A rigid printed shell holds the front and outer side of the lower leg in an orthosis. Something has to lie between it and the skin on the outer half.
- The shell's inner face comes as surface data from each patient's scan. On the reference leg it covers the calf from about 200 to 470 mm above the floor.
- Angles count from the front, with the outer side at -90 degrees. The shin's crest, from about 0 to +7 degrees, must stay free of pressure.
- Two screws of an electronics case, at 307 and 369 mm above the floor near the front, are reached from the leg's side. A technician must get at them and put everything back.
- A 2.4 mm cable crosses the shell's inner face at about 447 mm above the floor. Toward the front it lies in a groove of the shell; from -78 degrees to its hole at about -109 degrees it has no groove, and it stands about 4 mm off the face where it turns into the hole.
- Worn all day against skin or a stocking, with sweat.
- 300 a year, no two alike.

A soft pad of even thickness spreads the shell's pressure, so this is foam, 3.5 mm thick. The calf curves both ways, and a flat sheet would wrinkle, so the foam is pressed to the shell's own inner surface and trimmed to its outline. The pad then lies without tension and has no folds to rub.

It covers the shell from 200 mm above the floor to the shell's upper edge. Round the leg it runs from -128 degrees, behind the outer side, to -0.5 degrees at the front. Stopping there leaves the shin's crest free.

A pad that ended at 440 mm would leave about 30 mm of hard shell, with its upper edge and the cable, bare against the skin. So I draw it to 475 mm, just past the shell's highest point, and the trim ends it at the shell's own edge.

The cable stands off the face by more than the pad's 3.5 mm, so a groove in the foam can't take it. I ask the shell's designer to run the shell's own groove on to the hole, 3 mm wide and 3 mm deep, from -67 degrees, where it is still that deep, and to round the hole's front edge to 3 mm for the cable's bend. Most of that way lies in the printed cover that is glued in over the shell's steel bar, so I ask the same groove of the cover's designer. Shell and cover are at least 6 mm thick there, so 3 mm remain under the groove, and the pad keeps its full thickness over the cable. Without the groove the cable would lift the pad and press on the leg.

The pad covers the two case screws, so I don't cut access holes, whose edges would mark the skin. It is held by a tape that peels: the technician lifts the pad, reaches the screws and sticks it back. The pad itself stays plain, with no fasteners near the skin.

CAD program (CadQuery, mm):

```python
"""Outer shank liner."""

import math
import cadquery as cq

ANKLE_AT, KNEE_AT = (1, -36, 65), (37, -57, 511)
LEAN = 4
BAR_X, SOCKET_W, SOCKET_L = -20, 28, 26.5
LOWER_SOCKET = -32
FRONT = BAR_X - SOCKET_W / 2
NOTCH_Y = 27
TOWER_X = 21
TOWER_LEAN = 7
TOWER_W = 18.5
TOWER_L = 57
SHANK_WALL, FULL = 2.4, 2.2  # FULL: 2 would be an ellipse
SHANK_THICK = (12.5, (-125, -95, -65, 25), (270, 435, 480, 490))
ANCHOR_BED = (4, (-122, -104, -80, -62), (215, 255, 295, 335))  # the wall is thicker where a steel bar set into the shell comes nearest to the leg
SHANK_ROWS = [(84, -46, 2, 48, -40, 0, 34), (188, -46, 3, 50, -40, 0, 34), (245, -48, 0, 50, -52, 2, 40), (300, -49, -2, 50, -59, 2, 44),
              (350, -49, 2, 54, -64, 2, 46), (400, -49, 8, 60, -66, 2, 48), (440, -50, 10, 62, -66, 2, 49), (482, -53, 12, 62, -67, 2, 51)]
SHANK_REAR = [(48, 441), (47, 420), (31, 385), (15, 347), (8, 303), (12, 267), (28, 229), (41, 196), (36, 157), (25, 123)]
SHANK_FRONT = [(-23, 126.5), (-29, 165), (-36, 202), (-48, 226), (-62, 241)]
SHANK_BRIM = [(-62, 469), (-45, 471.5), (-25, 468), (-3, 454.5)]
SHANK_INNER_EDGE = [(-8, 240), (12, 300), (20, 360), (22, 420), (12, 462), (-14, 490)]
SHANK_HEM = [(-22, 80), (-20, 195), (-8, 228), (20, 250), (60, 280)]  # (y, z) across the front
OUTER_LINER_T = 3.5
OUTER_SHANK_LINER = (OUTER_LINER_T, SHANK_ROWS, -128, -0.5, 200, 475)  # drawn past the shell's upper edge, where the trim ends it
SIDE = cq.Location((0, 0, 0), (0, 1, 0), LEAN) * cq.Location((0, 0, 0), (1, 0, 0), 90)
ANKLE = cq.Location(ANKLE_AT) * SIDE
KNEE = cq.Location(KNEE_AT) * SIDE


def at(place, x=0, y=0):
    """The (x, z) of a point given in a place's own coordinates."""
    point = (place * cq.Location((x, y, 0))).toTuple()[0]
    return point[0], point[2]


def polar(radius, angle):
    return radius * math.cos(math.radians(angle)), radius * math.sin(math.radians(angle))


def turned(point, angle):
    return polar(math.hypot(*point), math.degrees(math.atan2(point[1], point[0])) + angle)


def eased(rows, value):
    """The row at this value of the first column, on curves that never overshoot the given rows."""
    k = max(0, min(len(rows) - 2, sum(row[0] <= value for row in rows) - 1))
    rate = lambda i, c: (rows[i + 1][c] - rows[i][c]) / (rows[i + 1][0] - rows[i][0])

    def slope(i, c):
        p, q = rate(max(i - 1, 0), c), rate(min(i, len(rows) - 2), c)
        return 2 * p * q / (p + q) if p * q > 0 else 0

    a, b = rows[k], rows[k + 1]
    h = b[0] - a[0]
    t = (value - a[0]) / h
    return [(1 + 2 * t) * (1 - t) ** 2 * a[c] + t * (1 - t) ** 2 * h * slope(k, c) + t * t * (3 - 2 * t) * b[c] + t * t * (t - 1) * h * slope(k + 1, c) for c in range(1, len(a))]


def fade(distance, full, gone):
    """1 up to full, 0 from gone on, smooth between."""
    t = min(max((distance - full) / (gone - full), 0), 1)
    return 1 - t * t * (3 - 2 * t)


def steps(first, last, count):
    return [first + (last - first) * k / (count - 1) for k in range(count)]


def leg(rows, z, angle, out=0.0):
    """A point of the leg's section, moved outward by out. Angles count from the front: -90 is the outer side."""
    front, x, rear, outer, y, inner = eased(rows, z)
    dx, dy = polar(1, 180 - angle)
    a, b = (rear - x if dx > 0 else x - front), (inner - y if dy > 0 else y - outer)
    radius = (abs(dx / a) ** FULL + abs(dy / b) ** FULL) ** (-1 / FULL) + out
    return cq.Vector(x + radius * dx, y + radius * dy, z)


def wall(z, angle):
    """The shell's thickness under the leg's section."""
    share = lambda value, begins, full, fades, gone: fade(value, full, begins) * fade(value, fades, gone)
    return SHANK_WALL + sum((thick - SHANK_WALL) * share(angle, *around) * share(z, *along) for thick, around, along in (SHANK_THICK, ANCHOR_BED))


def inside(rows, z, angle, depth=0.0):
    """A point of the shell's inner face, moved toward the leg by depth."""
    return leg(rows, z, angle, -wall(z, angle) - depth)


def lofted(section, first, last, count):
    """A thin wall lofted through even heights; section gives the points of its outer and inner curve."""
    sections = [section(z) for z in steps(first, last, count)]
    middle = sections[count // 2][1]
    knots = [0.0]
    for a, b in zip(middle, middle[1:]):
        knots.append(knots[-1] + (b - a).Length)
    return cq.Solid.makeLoft([cq.Wire.assembleEdges([cq.Edge.makeSpline(outer, parameters=knots), cq.Edge.makeLine(outer[-1], inner[-1]),
                                                     cq.Edge.makeSpline(inner, parameters=knots), cq.Edge.makeLine(inner[0], outer[0])]) for outer, inner in sections])


def shank_trim():
    """All that is kept of the shank's tube: a front shell that narrows to a strut on the outer side."""
    socket_end = LOWER_SOCKET - SOCKET_L - 0.5
    notch = [at(KNEE, x, y) for x, y in ((FRONT - 1, socket_end), (1.5, socket_end), (2, -70))]
    tongue = [at(ANKLE, side * (notch_half(y) - 0.4 - inset), y) for side, y, inset in
              ((1, TOWER_L + 2.5, 0), (1, NOTCH_Y + 3, 0), (1, NOTCH_Y + 1, 2), (-1, NOTCH_Y + 1, 2), (-1, NOTCH_Y + 3, 0), (-1, TOWER_L + 2.5, 0))]
    keep = (
        cq.Workplane("XZ")
        .spline(SHANK_REAR)
        .polyline([*tongue, SHANK_FRONT[0]], includeCurrent=True)
        .spline(SHANK_FRONT)
        .polyline([(-90, SHANK_FRONT[-1][1]), (-90, SHANK_BRIM[0][1]), SHANK_BRIM[0]], includeCurrent=True)
        .spline([*SHANK_BRIM[:-1], notch[0]])
        .polyline(notch[1:], includeCurrent=True)
        .close()
        .extrude(100, both=True)
    )
    hem = (
        cq.Workplane("YZ")
        .spline(SHANK_HEM)
        .polyline([(110, SHANK_HEM[-1][1]), (110, SHANK_HEM[0][1])], includeCurrent=True)
        .close()
        .extrude(110, both=True)
    )
    inner_side = (
        cq.Workplane("XZ")
        .spline(SHANK_INNER_EDGE)
        .polyline([(90, SHANK_INNER_EDGE[-1][1]), (90, SHANK_INNER_EDGE[0][1])], includeCurrent=True)
        .close()
        .extrude(-120)
    )
    return keep.cut(hem).cut(inner_side)


def tower_point(across, along):
    x, y = turned((across, along), -TOWER_LEAN)
    return TOWER_X + x, y


def notch_half(y):
    x0, y0 = tower_point(-TOWER_W / 2, 0)
    return x0 + (y - y0) * math.tan(math.radians(TOWER_LEAN))


def liner(thickness, rows, first, last, low, high, trim):
    """A foam pad that lies on the inside of a shell between two angles."""
    section = lambda z: [[inside(rows, z, a, depth) for a in steps(first, last, 25)] for depth in (0, thickness)]
    return cq.Workplane(obj=lofted(section, low, high, 16)).intersect(trim)


result = liner(*OUTER_SHANK_LINER, shank_trim())
```
